The deck of a benchtop robot is turned by a motor whose pinion walks round a fixed gear. To take out the flank play, the pinion is split: this half is driven, and a sprung half turns on it. Distances run down the shaft from the motor's mounting face.

- Motor shaft: 8 mm with a flat, ending at 24 mm; 0.8 Nm.
- Fixed gear: module 1.5, 168 teeth, 20°, teeth from 14.5 to 24 mm; shaft 139.5 mm from its axis.
- Sprung half: 4.5 mm thick, 12.03 mm bore, starting at 20.1 mm. A clip for a 10 mm groove, 1.2 mm thick, holds it on.
- Its C-spring presses on a 2 mm pin in this half, 8 mm from the axis, with 0.3 Nm.
- Room: the deck's underside is at 13.5 mm and the base's floor at 29.5 mm. The finished drive is lowered through a 32 mm hole.
- Spilled liquid may creep in.
- 200 a year.

The centre distance fixes the tooth count: 2 × 139.5 / 1.5 − 168 = 18. The tip circle is then 30 mm, which passes the 32 mm hole.

I turn the blank from 303 stainless, which machines easily and resists the liquid, and hob the teeth. The 18 mm hub and the 12 mm journal are both smaller than the 23.25 mm root circle, so the hob runs out freely at either end.

The teeth are 6 mm wide, and 5.5 mm of that meets the gear. With the motor's 0.8 Nm and the spring's 0.3 Nm the flank carries 1.1 / 0.0135 = 81 N, and the tooth root sees about 81 / (5.5 × 1.5 × 0.31) = 32 MPa.

An M4 set screw through the hub bears on the shaft's flat. The sprung half runs on the journal with 0.03 mm of play. The clip's groove leaves only 1 mm of wall, but it lies beyond the shaft's end and carries no drive torque. A reamed 1.98 mm hole holds the spring's pin by press fit.

The model, in CadQuery:

```python
"""Base pinion."""

from math import acos, cos, degrees, pi, radians, sin, tan
import cadquery as cq

MODULE, PINION_TEETH = 1.5, 18
SPLIT_Z = 20
SCISSOR_W = 4.5
JOURNAL = 12
C_R = 8
C_PIN = 12


def polar(r, angle):
    return r * cos(radians(angle)), r * sin(radians(angle))


def turned(profile):
    """A revolved outline of (diameter, height)."""
    points = [(d / 2, z) for d, z in profile]
    return cq.Workplane("XZ").polyline(points).close().revolve(360, (0, 0), (0, 1))


def teeth(module, count, z0, z1):
    """A spur gear of 20 degrees, its teeth thinned by 0.05 module."""
    pitch, base = module * count / 2, module * count / 2 * cos(radians(20))
    root, tip = pitch - 1.25 * module, pitch + module
    involute = lambda r: tan(acos(min(1, base / r))) - acos(min(1, base / r))
    half = lambda r: degrees((pi / 2 - 0.05) / count + involute(pitch) - involute(r))
    section = cq.Workplane("XY", origin=(0, 0, z0)).moveTo(*polar(root, -half(root)))
    for k in range(count):
        turn = 360 * k / count
        rise = [polar(r, turn - half(r)) for r in (root, base, pitch, tip)]
        fall = [polar(r, turn + half(r)) for r in (tip, pitch, base, root)]
        if k:
            section = section.lineTo(*rise[0])
        section = (
            section.lineTo(*rise[1])
            .threePointArc(rise[2], rise[3])
            .lineTo(*fall[0])
            .threePointArc(fall[1], fall[2])
            .lineTo(*fall[3])
        )
    return section.close().extrude(z1 - z0)


def blind(d, depth, core):
    """A tapped or reamed hole over its deeper drilled core."""
    return turned([(0, 0), (d, 0), (d, -depth), (core, -depth), (0, -depth - 0.3 * core)])


BASE_PINION = [(8.02, 5), (17, 5), (18, 5.5), (18, 14), (30, 14), (30, SPLIT_Z), (JOURNAL, SPLIT_Z), (JOURNAL, 28.2), (8.02, 28.2)]
CLIP_GROOVE = (10, SPLIT_Z + SCISSOR_W + 0.3, SPLIT_Z + SCISSOR_W + 1.55)  # DIN 6799


def groove(d, z0, z1):
    return cq.Workplane("XY", origin=(0, 0, z0)).circle(d / 2 + 3).circle(d / 2).extrude(z1 - z0)


bore = cq.Workplane("XY").circle(BASE_PINION[0][0] / 2).extrude(30)
grub_hole = cq.Workplane("YZ", origin=(0, 0, 9.5)).circle(4 / 2).extrude(11, both=True)

wheel = (
    teeth(MODULE, PINION_TEETH, BASE_PINION[4][1], BASE_PINION[5][1])
    .union(turned([(0, BASE_PINION[0][1]), *BASE_PINION[1:4], (0, BASE_PINION[3][1])]))
    .cut(bore)
    .cut(grub_hole)
    .union(turned([*BASE_PINION[6:], (BASE_PINION[0][0], SPLIT_Z)]))
    .cut(groove(*CLIP_GROOVE))
    .cut(blind(1.98, 4.5, 1.8).translate((*polar(C_R, C_PIN), SPLIT_Z)))
)

result = wheel
```
